Upper body of an indoor floor robot for young children; 5,000 a year. Datum: middle of the axle, x left, y tail, z up, mm.
- Fits between wheels with inner faces at x ±82; survives a 1 m drop at 0.6 kg.
- 3 mm wooden deck on top, flush at z 23.5.
- Four sensors in egg-shaped deck openings (R20, R15, centres 19 apart), large ends at (±38, ±44), small ends outward. Their 1.6 mm cards, at y ±47, enter sockets with tops at z 17.1; a fifth socket is central.
- Motor units, 38 x 18 obround: one along x from each side, one upright at the centre on z 10, steady within 2°, with a 0.75 deep groove 7.9 up its front.
- Button, inscribed radius 8.2, at (0, -30.2); 4 mm light pipe at (0, -71.7).
- At z 6.3, circuit board at (±63.5, ±47), (0, -53), (0, 22); base at (±58, ±80), (±67, ±25.5).
- Nose window 64 wide, to z 14.5; USB plug 10.6 x 8.5, right side, y -59.5, z 2.8.

Everything on the robot hangs from this piece, so I make it one ABS moulding: tough enough for drops, and accurate at many interfaces. The side walls are 2.2 mm thick and lean 3°. Window, USB notch and motor openings all run out at the lower edge, so the core forms them and the mould needs no slides.

The deck's recess is 3.2 mm deep: 3 mm of wood and 0.2 mm of glue. Under it, 2 mm of ABS carries the load. Slotted bosses in the sensor wells cover the card sockets and leave 2.4 mm for a 1.6 mm card.

The central well has only 0.1 mm of play a side at its floor and is 10.3 mm deep, which keeps the upright unit within 2°. A tongue in its front wall, 10 mm wide and 1.3 mm thick, clicks 0.65 mm deep into the groove. It is short and, with the play, bends up to 0.83 mm: its strain reaches 3 x 1.3 x 0.83 / (2 x 7.9²) = 2.6% and needs a life test.

Fourteen 6.2 mm bosses end at z 6.3, each stiffened by a rib.

CAD program (CadQuery, mm):

```python
"""Shell."""

from math import acos, asin, cos, radians, sin, tan

import cadquery as cq

WALL = 2
DRAFT = 1
RIB_DRAFT = 0.6
LEAN = 3  # side walls, wells and steel that shuts on steel
GAP = 0.25  # play of moulded slip fits, a side
RIB = 1.3
SCREW_D = 2.9
BOSS_D = 6.2
PILOT_ABS = 2.4
HALF_W, HALF_L, BULGE = 73, 97.5, 79.2  # in plan, at the lower edge
CORNER_R, END_R, BULGE_R, BULGE_FLAT, CREASE_R = 19.5, 600, 96, 30, 3
BOTTOM, TOP = -8.5, 23.5
SIDE_WALL, TOP_EDGE_R, DECK_INSET = 2.2, 1.5, 3.8
PLY = 3
GLUE = 0.2
SEAT = TOP - PLY - GLUE
CEILING = SEAT - WALL
WINDOW_W, WINDOW_TOP, WINDOW_R, WINDOW_LEAN = 63.6, 14.5, 5, 5
MOTOR_NOTCHES = (61, -0.5, 0.6), (57.6, 5, 3)  # width, top and corner radius of each step
USB_Y = -59.5
USB_NOTCH_W = 12.4
USB_NOTCH_TOP = 7.2
PORT_X, PORT_Y, EGG_L = 38, 44, 19  # centre of the large end, and on to the small one
EGG_R, EGG_TIP_R = 20, 15
WELL_INSET, LOBE_INSET, LOBE_TOP = 0.6, 5.8, 21.5
WELL_FLOOR = 11.5
CARD_Y, CARD_SLOT = 47, 2.4
TOP_BOSS_L, TOP_BOSS_W, TOP_BOSS_TOP, TOP_BOSS_WALL = 19.6, 13.8, 19, 1.7
TOP_FLOOR, TOP_FLOOR_WALL, TOP_PLAY = 10, 1.5, 0.1  # the well steadies a module within 2 degrees
TOP_CATCH_W, TOP_CATCH_WALL, TOP_CATCH_END, TOP_RIDGE_W = 10, 1.3, SEAT - 0.3, 4
BUTTON_Y, BUTTON_IN_R, BUTTON_R = -30.2, 8.2, 3.2  # centre, inscribed circle and corners of the triangle
COLLAR_WALL, COLLAR_TOP = 2.3, 23.8
LAMP_Y, LAMP_COLLAR_D, LAMP_DISH_D, PIPE_D, PIPE_TOP = -71.7, 8.8, 7.6, 4.8, 22.4
PIPE_HOLE = 4
PIPE_HEAD = 1.2
PIPE_GRIP = 4.7
PIPE_SEAT = PIPE_TOP - PIPE_HEAD
MODULE_W = 38
MODULE_H = 18
DETENT_RAMP, DETENT_LEAD = 40, 25  # degrees of the flank that holds, and of the lead-in
TOP_DETENT = (7.9, 0.65)
CATCH_SLIT = 1.2
CARD_W = 10
CORNER_SCREW, AXLE_SCREW = (58, 80), (67, 25.5)  # one in each corner, and one on each side of each motor socket
BASE_SCREWS = [(s * x, t * y) for x, y in (CORNER_SCREW, AXLE_SCREW) for s in (-1, 1) for t in (-1, 1)]
PCB, BOARD_Z = 1.6, 4.7
BOARD_TOP = BOARD_Z + PCB
BOARD_SCREWS = [(x, y) for x in (-63.5, 63.5) for y in (-CARD_Y, CARD_Y)] + [(0, -53), (0, 22)]
FOUR_PORTS = [cq.Location((x, s * PORT_Y, 0), (0, 0, 1), 90 - 90 * s) for s in (-1, 1) for x in (-PORT_X, PORT_X)]


def slope(angle):
    return tan(radians(angle))


def level(z):
    return cq.Workplane("XY", origin=(0, 0, z))


def drafted(outline, inset, z, amount, angle=DRAFT):
    """Extrudes an outline up or down from z; it narrows by the draft angle as it goes."""
    root = outline(inset).translate((0, 0, z)).val()
    end = outline(inset + abs(amount) * slope(angle)).translate((0, 0, z + amount)).val()
    return cq.Workplane(obj=cq.Solid.makeLoft([root, end], True))


def placed(part, locations):
    """A copy of the part at each location."""
    return part.newObject([part.val().moved(location) for location in locations])


def plan(inset=0.0):
    """The body in plan: bowed nose and tail, round corners and a bulge at each wheel."""
    bulge, side, flat = BULGE - inset, HALF_W - inset, BULGE_FLAT / 2
    # where the round corners meet the nose and the sides
    a = asin((HALF_W - CORNER_R) / (END_R - CORNER_R))
    end_x, end_y = (END_R - inset) * sin(a), (END_R - inset) * cos(a) - END_R + HALF_L
    corner_y = (END_R - CORNER_R) * cos(a) - END_R + HALF_L
    # where the creases meet the bulges and the sides
    b = acos((HALF_W + CREASE_R - BULGE + BULGE_R) / (BULGE_R + CREASE_R))
    bulge_x, bulge_y = BULGE - BULGE_R + (BULGE_R - inset) * cos(b), flat + (BULGE_R - inset) * sin(b)
    crease_y = flat + (BULGE_R + CREASE_R) * sin(b)
    outline = cq.Workplane("XY").moveTo(bulge, -flat)
    for s in (1, -1):
        outline = (
            outline.lineTo(s * bulge, s * flat)
            .tangentArcPoint((s * bulge_x, s * bulge_y), relative=False)
            .tangentArcPoint((s * side, s * crease_y), relative=False)
            .lineTo(s * side, s * corner_y)
            .tangentArcPoint((s * end_x, s * end_y), relative=False)
            .tangentArcPoint((-s * end_x, s * end_y), relative=False)
            .tangentArcPoint((-s * side, s * corner_y), relative=False)
            .lineTo(-s * side, s * crease_y)
            .tangentArcPoint((-s * bulge_x, s * bulge_y), relative=False)
            .tangentArcPoint((-s * bulge, s * flat), relative=False)
        )
    return outline.close()


def egg(inset=0.0):
    """A sensor socket, its small end toward +y."""
    big, small, a = EGG_R - inset, EGG_TIP_R - inset, asin((EGG_R - EGG_TIP_R) / EGG_L)
    (x0, y0), (x1, y1) = (big * cos(a), big * sin(a)), (small * cos(a), EGG_L + small * sin(a))
    return (
        cq.Workplane("XY")
        .moveTo(-x0, y0)
        .threePointArc((0, -big), (x0, y0))
        .lineTo(x1, y1)
        .threePointArc((0, EGG_L + small), (-x1, y1))
        .close()
    )


def triangle(inset=0.0):
    """The start button, pointing to the nose."""
    plane = cq.Plane(origin=(0, 0, 0), xDir=(0, -1, 0), normal=(0, 0, 1))
    return cq.Workplane(plane).polygon(3, 4 * (BUTTON_IN_R - BUTTON_R)).offset2D(BUTTON_R - inset)


def module(inset=0.0):
    """A motor module in section."""
    return cq.Workplane("XY").slot2D(MODULE_W - 2 * inset, MODULE_H - 2 * inset)


def rounded(length, width, radius):
    return cq.Sketch().rect(length, width).vertices().fillet(radius)


def notch(width, top, radius, lean=LEAN):
    """An opening that rises from the shell's lower edge."""
    half, low = width / 2, BOTTOM - 1
    foot, head = half + slope(lean), half - (top - BOTTOM) * slope(lean)
    points = [(-foot, low), (foot, low), (head, top), (-head, top), (-foot, low)]
    return cq.Sketch().polygon(points).vertices(">Y").fillet(radius)


def ridge(x, depth, root):
    """The corners of a catch in section, along the module and out from its axis."""
    crest, hold, lead = MODULE_H / 2 - depth, 1 / slope(DETENT_RAMP), 1 / slope(DETENT_LEAD)
    end = x + 0.25
    return [(x, crest), (end, crest), (end + (root - crest) * lead, root), (x - (root - crest) * hold, root)]


def wall_openings():
    """The scanner window, the steps round both motor sockets and the USB notch, through the side wall."""
    openings = (
        cq.Workplane("XZ", origin=(0, -HALF_L - 1, 0))
        .placeSketch(notch(WINDOW_W, WINDOW_TOP, WINDOW_R, WINDOW_LEAN))
        .extrude(-8)
    )
    for s in (-1, 1):
        for step in MOTOR_NOTCHES:
            openings = openings.union(
                cq.Workplane("YZ", origin=(s * (BULGE + 1), 0, 0)).placeSketch(notch(*step)).extrude(-s * 8)
            )
    return openings.union(
        cq.Workplane("YZ", origin=(-HALF_W - 1, USB_Y, 0))
        .placeSketch(notch(USB_NOTCH_W, USB_NOTCH_TOP, 1.2))
        .extrude(6)
    )


def sensor_lobes():
    """The slotted boss in a sensor socket."""
    slot_y = CARD_Y - PORT_Y
    slot = (
        level(LOBE_TOP)
        .center(0, slot_y)
        .rect(2 * EGG_R, CARD_SLOT)
        .extrude(WELL_FLOOR - LOBE_TOP - 1, taper=RIB_DRAFT)
    )
    slot_ends = cq.selectors.BoxSelector(
        (-EGG_R, slot_y - CARD_SLOT, WELL_FLOOR + 1), (EGG_R, slot_y + CARD_SLOT, LOBE_TOP - 1)
    )
    return (
        drafted(egg, LOBE_INSET, WELL_FLOOR, LOBE_TOP - WELL_FLOOR, LEAN)
        .cut(slot)
        .edges(slot_ends)
        .fillet(1.6)
        .faces(">Z")
        .edges()
        .fillet(1.4)
    )


def shell_outside():
    """The shell as a solid block, with all that shows from above."""
    mouth = TOP_PLAY + (SEAT - TOP_FLOOR) * slope(RIB_DRAFT)
    outside = drafted(plan, 0, BOTTOM, TOP - BOTTOM, LEAN).faces(">Z").edges().fillet(TOP_EDGE_R)
    outside = outside.cut(drafted(plan, DECK_INSET, TOP, SEAT - TOP))
    # wells of the four sensor sockets
    well = drafted(egg, WELL_INSET + 1, SEAT, WELL_FLOOR - SEAT, LEAN)
    outside = outside.cut(placed(well, FOUR_PORTS))
    # well of the top motor socket
    outside = outside.cut(drafted(module, -mouth, SEAT, TOP_FLOOR - SEAT, RIB_DRAFT))
    well_rims = cq.selectors.BoxSelector((-60, -80, SEAT - 0.1), (60, 80, SEAT + 0.1))
    outside = outside.edges(well_rims).fillet(1)
    outside = outside.union(placed(sensor_lobes(), FOUR_PORTS))
    top_boss = (
        level(TOP_FLOOR)
        .placeSketch(rounded(TOP_BOSS_L, TOP_BOSS_W, 2.5))
        .extrude(TOP_BOSS_TOP - TOP_FLOOR, taper=1.5)
        .faces(">Z")
        .edges()
        .fillet(1)
    )
    # card slot with a notch at each end, and two sight holes
    depth = TOP_BOSS_WALL + 0.5
    card_slot = (
        level(TOP_BOSS_TOP)
        .rect(CARD_W + 1, CARD_SLOT)
        .extrude(-depth, taper=2)
        .pushPoints([(-(CARD_W - 1) / 2, 0), ((CARD_W - 1) / 2, 0)])
        .rect(2, CARD_SLOT + 2)
        .extrude(-depth, taper=2)
        .pushPoints([(0, -3.5), (0, 3.5)])
        .rect(2, 1.4)
        .extrude(-depth, taper=2)
    )
    outside = outside.union(top_boss).cut(card_slot)
    # collars of button and indicator
    button_collar = (
        drafted(triangle, -COLLAR_WALL, SEAT, COLLAR_TOP - SEAT)
        .translate((0, BUTTON_Y, 0))
        .faces(">Z")
        .edges()
        .fillet(0.8)
    )
    lamp_collar = level(SEAT).center(0, LAMP_Y).circle(LAMP_COLLAR_D / 2).extrude(COLLAR_TOP - SEAT, taper=DRAFT)
    dish = cq.Solid.makeCone(
        PIPE_D / 2 + 0.1, LAMP_DISH_D / 2, COLLAR_TOP - PIPE_TOP, cq.Vector(0, LAMP_Y, PIPE_TOP)
    )
    pipe_head = level(PIPE_SEAT).center(0, LAMP_Y).circle(PIPE_D / 2 + 0.1).extrude(PIPE_HEAD)
    return outside.union(button_collar).union(lamp_collar).cut(dish).cut(pipe_head)


def shell_room():
    """What is hollow under the shell."""
    underside, top_underside = WELL_FLOOR - WALL, TOP_FLOOR - TOP_FLOOR_WALL
    room = drafted(plan, SIDE_WALL, BOTTOM, CEILING - BOTTOM, LEAN).faces(">Z").edges().fillet(1)
    # room for the scar of the base's gate
    room = room.union(level(BOTTOM).center(0, HALF_L - SIDE_WALL).rect(10, 1).extrude(WALL, taper=LEAN))
    # backs of the wells
    back = (
        drafted(egg, WELL_INSET + 1 - WALL, CEILING, underside - CEILING, LEAN)
        .faces("<Z")
        .edges()
        .fillet(1.5)
    )
    top_back = (
        drafted(module, -WALL - 0.5, CEILING, top_underside - CEILING, LEAN)
        .faces("<Z")
        .edges()
        .fillet(0.5)
    )
    room = room.cut(placed(back, FOUR_PORTS)).cut(top_back)
    # seat of the light pipe
    pipe_bottom = PIPE_SEAT - PIPE_GRIP
    room = room.cut(
        level(CEILING).center(0, LAMP_Y).circle(LAMP_COLLAR_D / 2).extrude(pipe_bottom - CEILING, taper=LEAN)
    )
    room = room.union(level(pipe_bottom).center(0, LAMP_Y).circle(PIPE_HOLE / 2).extrude(PIPE_GRIP))
    # the card edge sockets stand inside the bosses
    socket = drafted(egg, LOBE_INSET + WALL, underside, LOBE_TOP - WELL_FLOOR, LEAN)
    room = room.union(placed(socket, FOUR_PORTS))
    room = room.union(
        level(top_underside)
        .placeSketch(rounded(TOP_BOSS_L - 2 * TOP_BOSS_WALL, TOP_BOSS_W - 2 * TOP_BOSS_WALL, 0.6))
        .extrude(TOP_BOSS_TOP - TOP_BOSS_WALL - top_underside, taper=DRAFT)
    )
    return room.union(drafted(triangle, -GAP, CEILING, COLLAR_TOP - CEILING).translate((0, BUTTON_Y, 0)))


def motor_mouths():
    left, right = [
        cq.Workplane("YZ", origin=(s * (BULGE + 1), 0, 0))
        .slot2D(MODULE_W + 2 * GAP, MODULE_H + 2 * GAP)
        .extrude(-s * 8)
        for s in (-1, 1)
    ]
    return left.union(right)


def top_catch_slits():
    """They free a tongue in the front wall of the top socket, and open the floor under its ridge."""
    low, wall, slit = TOP_FLOOR - TOP_FLOOR_WALL, MODULE_H / 2 + TOP_PLAY, CATCH_SLIT + 0.1
    crest_z, crest_y = TOP_FLOOR + TOP_DETENT[0], MODULE_H / 2 - TOP_DETENT[1] - 0.3
    window = (
        cq.Workplane("YZ")
        .polyline([
            (-wall, low),
            (-wall, TOP_FLOOR),
            (-wall - (crest_z - TOP_FLOOR) * slope(RIB_DRAFT), crest_z),
            (-crest_y, crest_z),
            ((crest_z - low) * slope(LEAN) - crest_y, low),
        ])
        .close()
        .extrude(TOP_RIDGE_W, both=True)
        .intersect(
            level(low)
            .rect(TOP_RIDGE_W + 0.1 + 2 * (crest_z - low) * slope(LEAN), MODULE_W)
            .extrude(SEAT - low, taper=LEAN)
        )
    )
    side_x, side_y = (TOP_CATCH_W + slit) / 2, (TOP_CATCH_WALL + 1 - slit) / 2
    slits = (
        cq.Workplane("XY", origin=(0, -wall - TOP_CATCH_WALL, low))
        .pushPoints([(0, -slit / 2)])
        .rect(TOP_CATCH_W + 2 * slit, slit)
        .extrude(SEAT - low, taper=RIB_DRAFT)
        .pushPoints([(-side_x, side_y), (side_x, side_y)])
        .rect(slit, TOP_CATCH_WALL + 1 + slit)
        .extrude(SEAT - low, taper=RIB_DRAFT)
    )
    # their steel shuts on the well's at a lean
    well_steel = (
        cq.Workplane("YZ")
        .polyline([(-wall, SEAT), ((SEAT - low) * slope(LEAN) - wall, low), (0, low), (0, SEAT)])
        .close()
        .extrude(TOP_CATCH_W, both=True)
    )
    return slits.cut(well_steel).union(window)


bosses = BOARD_SCREWS + BASE_SCREWS
guide_from, guide_to = MODULE_W / 2 + 0.8, BULGE - SIDE_WALL - 1
top_ridge = (
    cq.Workplane(cq.Plane(origin=(0, 0, TOP_FLOOR), xDir=(0, 0, 1), normal=(1, 0, 0)))
    .polyline(ridge(*TOP_DETENT, MODULE_H / 2 + TOP_CATCH_WALL))
    .close()
    .extrude(TOP_RIDGE_W / 2, both=True)
)
shell = (
    shell_outside()
    .cut(shell_room())
    .cut(wall_openings())
    .cut(motor_mouths())
    .cut(top_catch_slits())
    .union(top_ridge)
)

# the tongue ends clear of the deck
shell = shell.cut(
    cq.Workplane("XY", origin=(0, -MODULE_H / 2, TOP_CATCH_END)).box(
        TOP_CATCH_W + CATCH_SLIT, 2 * (TOP_CATCH_WALL + CATCH_SLIT / 2), PLY, centered=(True, True, False)
    )
)

# ribs that hold the motor modules down
shell = shell.union(
    level(CEILING + 0.5)
    .rarray(guide_from + guide_to + 0.8, 11, 2, 2)
    .rect(guide_to - guide_from + 0.8, RIB)
    .extrude(MODULE_H / 2 + 0.2 - CEILING - 0.5, taper=RIB_DRAFT)
)

# gussets of the screw bosses
gussets = level(CEILING + 0.5)
for x, y in bosses:
    tie_to = (BULGE - 0.6 if abs(y) < BULGE_FLAT else HALF_W) - SIDE_WALL - 0.6
    middle = (x + (tie_to if x > 0 else -tie_to)) / 2 if x else 0
    gussets = gussets.pushPoints([(middle, y)]).rect(tie_to - abs(x) if x else 2.2 * BOSS_D, RIB)
shell = shell.union(gussets.extrude(-7, taper=RIB_DRAFT))

shell = shell.union(
    level(CEILING).pushPoints(bosses).circle(BOSS_D / 2).extrude(BOARD_TOP - CEILING, taper=RIB_DRAFT)
)
pilot = cq.Workplane(
    obj=cq.Solid.makeCone(PILOT_ABS / 2 + 0.03, PILOT_ABS / 2 - 0.08, CEILING - BOARD_TOP)
).union(cq.Workplane(obj=cq.Solid.makeCone(SCREW_D / 2 + 0.1, PILOT_ABS / 2, 0.6)))
shell = shell.cut(placed(pilot, [cq.Location((x, y, BOARD_TOP)) for x, y in bosses]))

result = shell
```
